A drone's ground station finds its own position with a satellite receiver in a small round pod, and this part is the pod's lid. The body below ends in a rim 49 mm outside and 45.8 mm inside, free for 3.4 mm down; that rim is the datum. The receiver's antenna, 18 mm square, looks straight up and stands 1 mm above the rim. It must not be touched, nor screened by metal. A dark window disc, 30 mm across and 1.5 mm thick, goes into the top from outside, over the antenna, and its face should be protected when the pod lies upside down. There is no load but handling. The pod stands in rain and sun. 400 are needed a year.

Radio rules out metal, and no load asks for more than a thin wall, so this is a printed PA12 shell. A lid of this size could be moulded, but 400 a year would carry the whole tool.

A collar 45.2 mm across drops 2 mm inside the body's rim. It centres the lid and leaves 0.3 mm a side for glue, which also keeps rain out. From the 49 mm rim the outside steps in to a raised ring 9 mm high.

The window lies in that ring, in a recess of 30.6 mm, on a ledge 1.5 mm thick that leaves a 26 mm opening over the antenna. An unbroken bead of glue on the ledge, which is 2 mm wide under the disc, holds the window and keeps rain out there too. Its face ends 1 mm below the ring's edge, so the ring takes the scratches when the pod is laid on its head. The ledge's underside is 5 mm above the datum, which keeps 4 mm between it and the antenna.

The part in CadQuery (millimetres):

```python
"""Puck cap."""

import cadquery as cq

PUCK_D = 49

PUCK_SPLIT, PUCK_H, PUCK_WINDOW = 34, 43, 30

head, top, window = PUCK_D / 2, PUCK_H - PUCK_SPLIT, PUCK_WINDOW / 2
cap = (
    cq.Workplane("XZ")
    .polyline([
        (head - 1.9, 0), (head, 0), (head, 2), (head - 1.5, 3.5),
        (20, 4.5), (19.3, top - 1), (18.3, top),
        (window + 0.7, top), (window + 0.3, top - 0.8), (window + 0.3, top - 2.5),
        (window - 2, top - 2.5), (window - 2, top - 4),
        (18.2, top - 4), (18.6, 3),
        (head - 3.2, 2), (head - 3.2, -2), (head - 1.9, -2),
    ])
    .close()
    .revolve(360, (0, 0, 0), (0, 1, 0))
)

result = cap
```
